This plate closes the top of a pet robot's steel frame and carries the neck drive. Datum: neck axis, x rearward, z = 0 at the plate's upper face.

- Fits between two uprights with inner faces at y ±63. Each has slots 4.2 high at x ±12.4 to ±20.6, level with the plate, and 4.5 holes at x ±34, z −19.5 for M4 screws from outside.
- Carries a bearing housing on top: a 27 opening on the axis, M3 screws at x −14.5 and 31.5, y ±25, and 3 mm pegs at (15, ±22.5).
- Holds a servo below, output at (31.5, 0) with a 20 mm horn coming up through, M2 screws at x 21.25 and 41.75, y 10 and 32.5.
- Takes two 2.9 screws of the front shell at y ±46, z −11.5, whose bosses end at x −70.
- A push on the head gives 1.7 N·m at the plate.
- 3,000 a year, assembled without welding.

The neck drive hangs on holes in one plane, which a laser cuts in a single set-up. Mild steel 4 mm thick gives an M3 thread eight turns, so the housing needs no nuts. The push of 1.7 N·m, over screws 46 mm apart, puts only about 18 N on each of a pair.

Four flanges 20 mm wide bend down at the sides and meet the uprights at y ±63. They are tapped M4, so all the frame screws go in from outside. Two more at the front take the shell's screws; their holes begin 1.8 mm from the bend, which would pull them out of round, so they are drilled after bending. The inside bend radius equals the thickness.

Two tabs on each side enter the uprights' slots and hold the plate's height before any screw is in. They have 0.6 mm of play at each end, so that the screws, and not the tabs, settle the plate fore and aft. Zinc plating follows drilling and tapping.

CAD program (CadQuery, mm):

```python
"""Bridge. Here z is measured from the floor: the plate's upper face, z = 0 in the brief, lies at z = 217.5."""

import math
import cadquery as cq

CLEAR = 3.4
PLATE = 4
SIDES = (-1, 1)
X, Y, Z = cq.Vector(1, 0, 0), cq.Vector(0, 1, 0), cq.Vector(0, 0, 1)
FRAME_Y = 63
BRIDGE_X = -70
TABS = [(-20, -13), (13, 20)]  # from and to, along each cross plate's edge
BRIDGE_HOLES = [(-34, 198), (34, 198)]
CHEST_SCREWS = [(-46, 206), (46, 206)]
SERVO_HOLES = [(s * 10.25, y) for y in (10, 32.5) for s in SIDES]
JOINT_MODULE = 1
JOINT_TEETH = 33
HORN_TEETH = 30
SERVO_V = JOINT_MODULE * (JOINT_TEETH + HORN_TEETH) / 2  # the first servo lies beside the axis, which is left to the cables
HOUSING_EARS, HOUSING_PEGS = [(s * 25, v) for v in (-14.5, SERVO_V) for s in SIDES], [(-22.5, 15), (22.5, 15)]
CROSS_Z = 74.5
TILT_Z = 292
BRIDGE_Z = TILT_Z - CROSS_Z


def angle(corner, length, web, leg, reach, t):
    """A flange with its bend: corner is the sharp outer corner, web and leg the ways in which the two sheets run from it."""
    outer, inner = (2 * t - r * math.sqrt(0.5) for r in (2 * t, t))
    return (
        cq.Workplane(cq.Plane(origin=corner, xDir=web, normal=web.cross(leg)))
        .moveTo(0, reach)
        .lineTo(0, 2 * t)
        .threePointArc((outer, outer), (2 * t, 0))
        .lineTo(2 * t, t)
        .threePointArc((inner, inner), (t, 2 * t))
        .lineTo(t, reach)
        .close()
        .extrude(length)
    )


def tab(a, b):
    """It enters a slot in the upright, which places the cross plate before its screws go in."""
    root, tip = FRAME_Y - 2 * PLATE, FRAME_Y + PLATE - 0.2
    return (
        cq.Workplane("XY", origin=(0, 0, BRIDGE_Z - PLATE))
        .polyline([(a, root), (b, root), (b, tip - 1), (b - 1, tip), (a + 1, tip), (a, tip - 1)])
        .close()
        .extrude(PLATE)
    )


def make_bridge():
    half, front, rear = FRAME_Y - 2 * PLATE, BRIDGE_X + 2 * PLATE, SERVO_V + 20.5
    bridge = (
        cq.Workplane("XY", origin=(front, 0, BRIDGE_Z - PLATE))
        .box(rear - front, 2 * half, PLATE, centered=(False, True, False))
        .edges("|Z and >X")
        .fillet(4)
    )

    side_parts = [tab(a, b) for a, b in TABS]
    side_parts += [angle((x - 10, FRAME_Y, BRIDGE_Z), 20, -Y, -Z, 26, PLATE) for x, _ in BRIDGE_HOLES]
    for part in side_parts:
        bridge = bridge.union(part).union(part.mirror("XZ"))
    for y, _ in CHEST_SCREWS:
        bridge = bridge.union(angle((BRIDGE_X, y - 8, BRIDGE_Z), 16, X, -Z, 22.5, PLATE))

    cross_holes = cq.Workplane("XZ").pushPoints(BRIDGE_HOLES).circle(4 / 2).extrude(FRAME_Y + 1, both=True)
    chest_holes = (
        cq.Workplane("YZ", origin=(BRIDGE_X - 1, 0, 0)).pushPoints(CHEST_SCREWS).circle(CLEAR / 2).extrude(5.5)
    )

    # The holes that a spigot, its housing and its servo need in a frame plate.
    housing_holes = (
        cq.Workplane(cq.Plane(origin=(0, 0, BRIDGE_Z + 1), xDir=-Y, normal=Z))
        .circle(27 / 2)
        .pushPoints(HOUSING_EARS)
        .circle(3 / 2)
        .pushPoints(HOUSING_PEGS)
        .circle(3.1 / 2)
        .extrude(-(PLATE + 2))
    )
    # In the neck the servo's tail lies to the right (+y), clear of a circuit board that stands behind it.
    servo_holes = (
        cq.Workplane("XY", origin=(SERVO_V, 0, BRIDGE_Z + 1))
        .circle(21.4 / 2)
        .pushPoints(SERVO_HOLES)
        .circle(2.2 / 2)
        .extrude(-(PLATE + 2))
    )
    return bridge.cut(cross_holes).cut(chest_holes).cut(housing_holes).cut(servo_holes)


result = make_bridge()
```
